We need the bottom piece of a hoist counterweight. The weight is a stack of nine steel plates, each 200 × 150 × 40 mm, moving up and down inside a post. Your piece carries the stack and clamps a 20 mm plastic guide plate against its underside.

Take the stack's centre as datum, x along the 200 mm side. Two M16 threaded rods come down at x = +1.5 and x = −78.5, both at y = 0. They hang from a plate on top of the stack and must end in your piece, with nothing projecting below it.

Load: 87 kg of plates and guides, accelerated at up to 1 m/s². The post's walls stand at x = −182 and +105, and at y = −81 and +133. Posts on the other side of the machine are mirrored in y. Indoors, damp. Four per machine, 80 a year.

Because the rods must end flush, the piece is its own nut: both holes are tapped M16 right through. A thickness of 20 mm gives 1.25 diameters of thread. The load is small: 87 × 10.8 = 0.94 kN, nearly all of it on the rod beside the stack's centre.

The outline repeats the weight plates, 200 × 150 mm with 10 mm corners. It backs the guide plate under the whole stack and leaves 5 mm to the nearest wall. With both holes on the centreline, one piece serves the mirrored posts as well.

Mild steel S235 is enough, and its 4.6 kg or so add to the counterweight. The blank is laser-cut, then drilled and tapped, and painted against the damp.

The part in CadQuery (millimetres):

```python
"""Weight sole."""

import math
import cadquery as cq

SIDES = (-1, 1)
POST_W = 300
SEAT_T = 20
CHAIN_16B = (25.4, 15.88, 17.02, 4.2, 21, 8.28)
LIFT_TEETH = 30
LIFT_R = CHAIN_16B[0] / 2 / math.sin(math.pi / LIFT_TEETH)
SHAFT_X = 10
WEIGHT = (200, 150, 40)
WEIGHT_BOLT_X = 40
WEIGHT_X = POST_W / 2 + SHAFT_X - LIFT_R

WEIGHT_HOLES = [(i * WEIGHT_BOLT_X - WEIGHT_X, 0) for i in SIDES]
t = SEAT_T
corner = 10

result = (
    cq.Workplane("XY")
    .box(*WEIGHT[:2], t, centered=(True, True, False))
    .edges("|Z")
    .fillet(corner)
    .cut(cq.Workplane("XY").pushPoints(WEIGHT_HOLES).circle(16 / 2).extrude(t))
)
```
